A small brushed motor drives a servo's first gear through this pinion. Datum: the motor's front face, on its shaft axis.

- Shaft: plain steel, diameter 1.5 mm, ending at z 3.6.
- Mating wheel: 51 teeth, module 0.3, 20°, shift -0.3, aluminium, at 9.0 mm; z 2.4 to 3.4, and it can lift 0.2 mm.
- Ratio 5.67.
- Torque 5.7 mN m at stall; up to 14,000 rpm, reversing often.
- The motor's boss ends at z 1.2, and a fixed roof lies at z 3.8. The space round the shaft is 4 mm across.
- Greased and inside a sealed case.
- 50,000 a year, fitted to the motor before assembly.

Nine teeth give the ratio. A shift of +0.3 strengthens them at the root and brings the tip diameter to 3.48 mm, inside the 4 mm space. The tooth force is only 0.0057 / 0.00135 = 4.2 N, so brass is strong enough. It is turned from rod, reamed, hobbed and tumbled.

The pinion is 2.2 mm long, though the wheel is narrower. The extra length gives grip on the shaft and keeps the wheel in mesh when it lifts. From z 1.4 to 3.6, it clears the boss and the roof by 0.2 mm each.

The 1.48 mm bore is pressed onto the plain shaft. Only 0.32 mm of metal remains under the teeth. An interference of 0.02 / 1.5 = 1.3% stretches that ring past its yield point, so the bore's tolerance and cracking after pressing need checking. The grip is estimated at 0.1 N m, far above the motor's torque.

The model, in build123d:

```python
"""Motor pinion. Origin on its lower end, which sits at z 1.4 from the motor's front face."""

import math
from build123d import *

STAGES = [(0.3, 9, 51, 0.3), (0.3, 10, 50, 0.35), (0.4, 10, 35, 0.35), (0.4, 16, 41, 0.3)]
PRESSURE_ANGLE, BACKLASH = 20, 0.02  # each gear's teeth are this much thin
MOTOR_PINION_L, MOTOR_PINION_PRESS = 2.2, 0.02  # on the plain shaft it holds 0.1 N m
MOTOR_SHAFT = 1.5
UP = (Align.CENTER, Align.CENTER, Align.MIN)


def polar(r, angle):
    return r * math.cos(angle), r * math.sin(angle)


def tip_d(module, teeth, shift):
    return module * (teeth + 2 + 2 * shift)


def pinion_of(stage):
    module, teeth, _, shift = STAGES[stage]
    return module, teeth, shift


def gear_outline(module, teeth, shift):
    """Involute teeth, the first on +x."""
    alpha = math.radians(PRESSURE_ANGLE)
    pitch, tip = module * teeth / 2, tip_d(module, teeth, shift) / 2
    base, root = pitch * math.cos(alpha), tip - 2.25 * module
    involute = lambda a: math.tan(a) - a
    at_pitch = (module * (math.pi / 2 + 2 * shift * math.tan(alpha)) - BACKLASH) / (2 * pitch)
    half = lambda r: at_pitch + involute(alpha) - involute(math.acos(min(base / r, 1)))
    foot = root if base < root + 0.1 * module else base
    radii = foot, (foot + tip) / 2, tip
    step = 2 * math.pi / teeth
    with BuildLine() as tooth:
        for side in (-1, 1):
            ThreePointArc(*[polar(r, side * half(r)) for r in radii])
            if foot > root:
                Line(polar(root, side * half(foot)), polar(foot, side * half(foot)))
        ThreePointArc(polar(tip, -half(tip)), (tip, 0), polar(tip, half(tip)))
        ThreePointArc(polar(root, half(foot)), polar(root, step / 2), polar(root, step - half(foot)))
    face = Face(Wire([edge.rotate(Axis.Z, k * 360 / teeth) for k in range(teeth) for edge in tooth.edges()]))
    return face if face.normal_at().Z > 0 else -face


with BuildPart() as pinion:
    extrude(gear_outline(*pinion_of(0)), MOTOR_PINION_L)
    Cylinder((MOTOR_SHAFT - MOTOR_PINION_PRESS) / 2, MOTOR_PINION_L, align=UP, mode=Mode.SUBTRACT)

result = pinion.part
```
